A prosthetic hand's aluminium palm frame is open on one side, and this plate closes it and carries the drive. Positions are (across, up) in mm from the motor axis. At (0, 0) sit a gearbox, 12 mm pilot and three M2 threads on a 17 mm circle, and a 23 mm lock ring, keyed by a 2 mm pin on its rim against 0.76 N m. At (2.9, 20.8) is a 17 × 6 mm ball bearing with 515 N; at (26, 38) a 9 mm bush with 1,200 N; at (16.4, 30) a 4 mm pin; at (−25.5, 31) a 5 mm axle with an M3 thread in its end. The frame has a 3 mm dowel at (−8.5, −13.5) and M2.5 threads at (±13.5, −12.5) and (±15.3, 2.5). The screws in the last two also hold a gear cover on the plate's outer face, of 19 mm radius round the bearing's axis. From its joint face, the gearbox face lies 4.5 mm inward, the bearing from 1.3 inward to 4.7 outward, the ring 0.3 to 4.4 outward. 600 yearly, up to 60 °C.

Every fixed axis of the drive meets this plate, so the holes must agree with each other. I mill the plate from 6061-T6; 600 a year doesn't pay for a die, and the seats would need machining anyway.

Most of it is 2.5 mm thick, enough for the bush: 1,200 / (9 × 2.5) = 53 MPa. Only bearing and lock need depth, so each gets its own round boss. The bearing goes in from outside against a 0.8 mm lip.

Its seat is 16.986 mm. From 20 to 60 °C, aluminium outgrows the steel ring by 11 × 10⁻⁶ × 17 × 40 = 0.007 mm, which is half of the 0.014 mm grip. So the fit centres the bearing and retaining compound holds it.

The ring's light press also only centres. The pin takes the torque, in a blind hole that lies half in the plate. The gearbox screws are countersunk below the lock, and a slot lets grease reach the gears.

The model, in CadQuery:

```python
"""Side plate. X is across and Z up from the motor axis; Y points outward, and the frame's joint face is at Y = 22.5."""

import math
import cadquery as cq


def polar(radius, degrees):
    return cq.Vector(radius * math.cos(math.radians(degrees)), radius * math.sin(math.radians(degrees)))


def heading(way):
    return math.degrees(math.atan2(way.y, way.x))


def apex(a, from_a, b, from_b, side):
    """The place at given distances from a and b, left (1) or right (-1) of the line between them."""
    apart = (b - a).Length
    return a + polar(from_a, heading(b - a) + side * math.degrees(math.acos((from_a**2 + apart**2 - from_b**2) / (2 * from_a * apart))))


LEAD = 0.3  # lead-in chamfer of bores and shaft ends
PRESS = 0.03  # interference of a bush or ring
BEARING_N7 = -0.014
CLEAR = {2: 2.4, 2.5: 2.9, 3: 3.4}
SUNK_HEAD = 2.24  # head of ISO 10642, in diameters
MOTOR = cq.Vector(0, 0)
KNUCKLE = cq.Vector(26, 38)
THUMB_AXIS = cq.Vector(-25.5, 31)
FINE, MOTOR_TEETH, WHEEL_TEETH = 0.5, 18, 66
COARSE = 0.8
PINION_TEETH = 12
SECTOR_TEETH = 60
SHAFT = apex(MOTOR, FINE * (MOTOR_TEETH + WHEEL_TEETH) / 2, KNUCKLE, COARSE * (PINION_TEETH + SECTOR_TEETH) / 2, 1)
WHEEL_MESH = heading(SHAFT)
STOP_R = 12.5
STOP_ANGLE = 220
STOP_END_D = 4
STOP = KNUCKLE + polar(STOP_R, STOP_ANGLE)
FRAME_BOTTOM = -17
PLATE_Y = (22.5, 25)
THUMB_EAR_R, KNUCKLE_EAR_R, EAR_BLEND = 5, 6, 5.5
PLATE_HALF, LOCK_BOSS_R, BOSS_Y = 18, 12.5, 18
FAR_BOSS_R = 10
FAR_BOSS_Y = (20.4, 27.2)
RING_LEAD_GAP = 40  # the lock ring's lead-in stops so many degrees to each side of the line from the motor axis to the bearing's
PLATE_SCREWS = [cq.Vector(x, -12.5) for x in (-13.5, 13.5)]
COVER_SCREWS = [cq.Vector(x, 2.5) for x in (-15.3, 15.3)]
DOWEL = cq.Vector(-8.5, -13.5)
DOWEL_D = 3
WINDOW_R, WINDOW_W, WINDOW_ANGLES = 14.8, 3.2, (95, 130)  # grease window
FAR_BEARING = (6, 8.5, 17, 6)
BEARING_LIP = 0.8
COVER_R = 19
GEARBOX_PILOT = 12
GEARBOX_PCD = 17
GEARBOX_SCREWS = [polar(GEARBOX_PCD / 2, WHEEL_MESH + a) for a in (60, 180, 300)]
LOCK_FLOOR, LOCK_ROOM_D, SUNK_WAY_D = 20.2, 21.6, 5.2
LOCK_Y = (22.8, 26.9)
RING_D = 23
LOCK_PIN_Y = 21.2
LOCK_PIN_HOLE = 2.05
LOCK_PIN_ANGLE = WHEEL_MESH + 30  # in the waist between the side plate's two bosses
LOCK_PIN = polar(RING_D / 2, LOCK_PIN_ANGLE)
SEAT_FLOOR = 1
ROD_D = 5
KNUCKLE_BUSH_D = 9


def at_y(y):
    return cq.Workplane("XZ", origin=(0, y, 0))


def disc(place, radius, y0, y1):
    """A round slab at an (x, z) place, from y0 to y1."""
    return at_y(y0).moveTo(place.x, place.y).circle(radius).extrude(y0 - y1)


def wrap(y0, y1, *circles):
    """A slab whose outline is a band drawn anticlockwise round circles (place, radius); radius 0 is a corner."""
    pairs = list(zip(circles, circles[1:] + circles[:1]))
    normals = [heading(b - a) - math.degrees(math.acos((ra - rb) / (b - a).Length)) for (a, ra), (b, rb) in pairs]
    start = circles[0][0] + polar(circles[0][1], normals[-1])
    outline = at_y(y0).moveTo(start.x, start.y)
    for k, ((a, ra), (b, rb)) in enumerate(pairs):
        if ra:
            sweep = (normals[k] - normals[k - 1]) % 360
            outline = outline.threePointArc(a + polar(ra, normals[k - 1] + sweep / 2), a + polar(ra, normals[k]))
        end = b + polar(rb, normals[k])
        outline = outline.lineTo(end.x, end.y)
    return outline.close().extrude(y0 - y1)


def blend(body, radius, y0, y1):
    """The slab from y0 to y1 with the inside corners of its outline filled with that radius."""
    return (
        body.faces("<Y").wires().toPending()
        .offset2D(radius)
        .offset2D(-radius)
        .extrude(y0 - y1, combine=False)
    )


def holes(body, places, y, way, profile):
    """Sinks a hole of that profile (r, depth) at each (x, z) place, from y along +Y (1) or -Y (-1)."""
    section = [(0, profile[0][1]), *profile, (0, profile[-1][1])]
    tool = (
        cq.Workplane("XY")
        .polyline([(r, y + way * depth) for r, depth in section])
        .close()
        .revolve(360, (0, 0, 0), (0, 1, 0))
    )
    for place in places:
        body = body.cut(tool.translate((place.x, 0, place.y)))
    return body


def seat(d, depth, lead=LEAD):
    return [(d / 2 + lead, 0), (d / 2, lead), (d / 2, depth)] if lead else [(d / 2, 0), (d / 2, depth)]


def countersunk(d, depth):
    return seat(CLEAR[d], depth, (SUNK_HEAD * d - CLEAR[d]) / 2)


def pivot_seat(thickness):
    """A blind seat for a rod's end, with the screw's hole through its floor."""
    return [*seat(ROD_D, thickness - SEAT_FLOOR), (CLEAR[3] / 2, thickness - SEAT_FLOOR), (CLEAR[3] / 2, thickness)]


def bearing_seat(bearing, fit, thickness):
    outside, width = bearing[2], bearing[3]
    return [*seat(outside + fit, width), (outside / 2 - BEARING_LIP, width), (outside / 2 - BEARING_LIP, thickness)]


def side_plate():
    """The plate, with the ears of thumb and knuckles blended on."""
    height = SHAFT.y + 4 - FRAME_BOTTOM
    body = (
        at_y(PLATE_Y[0])
        .center(0, FRAME_BOTTOM + height / 2)
        .rect(2 * PLATE_HALF, height)
        .extrude(PLATE_Y[0] - PLATE_Y[1])
        .edges("|Y")
        .fillet(2)
        .union(disc(SHAFT, COVER_R, *PLATE_Y))
        .union(wrap(*PLATE_Y, (THUMB_AXIS, THUMB_EAR_R), (cq.Vector(-15, 11.5), 0), (cq.Vector(0, 29), 0)))
        .union(wrap(*PLATE_Y, (KNUCKLE, KNUCKLE_EAR_R), (cq.Vector(3, 25), 0), (cq.Vector(13, 2), 0), (KNUCKLE - cq.Vector(0, 8), KNUCKLE_EAR_R)))
    )
    return blend(body, EAR_BLEND, *PLATE_Y)


def plate_boss():
    """Round the far bearing and the lock."""
    span = (FAR_BOSS_Y[0], PLATE_Y[0])
    return blend(disc(SHAFT, FAR_BOSS_R, *span).union(disc(MOTOR, LOCK_BOSS_R, *span)), EAR_BLEND, *span)


def window():
    start, end = WINDOW_ANGLES
    middle = (start + end) / 2
    inner, outer = WINDOW_R - WINDOW_W / 2, WINDOW_R + WINDOW_W / 2
    first = SHAFT + polar(outer, start)
    return (
        at_y(PLATE_Y[0])
        .moveTo(first.x, first.y)
        .threePointArc(SHAFT + polar(outer, middle), SHAFT + polar(outer, end))
        .threePointArc(SHAFT + polar(WINDOW_R, end) + polar(WINDOW_W / 2, end + 90), SHAFT + polar(inner, end))
        .threePointArc(SHAFT + polar(inner, middle), SHAFT + polar(inner, start))
        .threePointArc(SHAFT + polar(WINDOW_R, start) + polar(WINDOW_W / 2, start - 90), first)
        .close()
        .extrude(PLATE_Y[0] - PLATE_Y[1])
    )


thick, ring = PLATE_Y[1] - PLATE_Y[0], (RING_D - PRESS) / 2
plate = (
    side_plate()
    .union(plate_boss())
    .union(disc(MOTOR, LOCK_BOSS_R, BOSS_Y, FAR_BOSS_Y[0]))
    .union(disc(SHAFT, FAR_BOSS_R, PLATE_Y[1], FAR_BOSS_Y[1]))
    .cut(window())
)
plate = holes(plate, [SHAFT], FAR_BOSS_Y[1], -1, bearing_seat(FAR_BEARING, BEARING_N7, FAR_BOSS_Y[1] - FAR_BOSS_Y[0]))

# The lock's room; the gearbox is screwed to its floor
plate = plate.cut(disc(MOTOR, ring, LOCK_Y[0], FAR_BOSS_Y[1]))
lead_in = (
    cq.Workplane("XY")
    .polyline([(ring - LEAD, PLATE_Y[1]), (ring + LEAD, PLATE_Y[1]), (ring - LEAD, PLATE_Y[1] - 2 * LEAD)])
    .close()
    .revolve(360 - 2 * RING_LEAD_GAP, (0, 0, 0), (0, -1, 0))
    .rotate((0, 0, 0), (0, -1, 0), WHEEL_MESH + RING_LEAD_GAP)
)
plate = plate.cut(lead_in).cut(disc(MOTOR, LOCK_ROOM_D / 2, LOCK_FLOOR, LOCK_Y[0]))
for place in GEARBOX_SCREWS:
    plate = plate.cut(disc(place, SUNK_WAY_D / 2, LOCK_FLOOR, LOCK_Y[0]))
plate = holes(plate, [LOCK_PIN], PLATE_Y[1], -1, seat(LOCK_PIN_HOLE, PLATE_Y[1] - LOCK_PIN_Y))
plate = holes(plate, [MOTOR], BOSS_Y, 1, seat(GEARBOX_PILOT, LOCK_FLOOR - BOSS_Y))
plate = holes(plate, GEARBOX_SCREWS, LOCK_FLOOR, -1, countersunk(2, LOCK_FLOOR - BOSS_Y))

for place, d in ((KNUCKLE, KNUCKLE_BUSH_D), (STOP, STOP_END_D), (DOWEL, DOWEL_D)):
    plate = holes(plate, [place], PLATE_Y[0], 1, seat(d, thick))
plate = holes(plate, [THUMB_AXIS], PLATE_Y[0], 1, pivot_seat(thick))
plate = holes(plate, PLATE_SCREWS + COVER_SCREWS, PLATE_Y[0], 1, seat(CLEAR[2.5], thick, 0))

result = plate
```
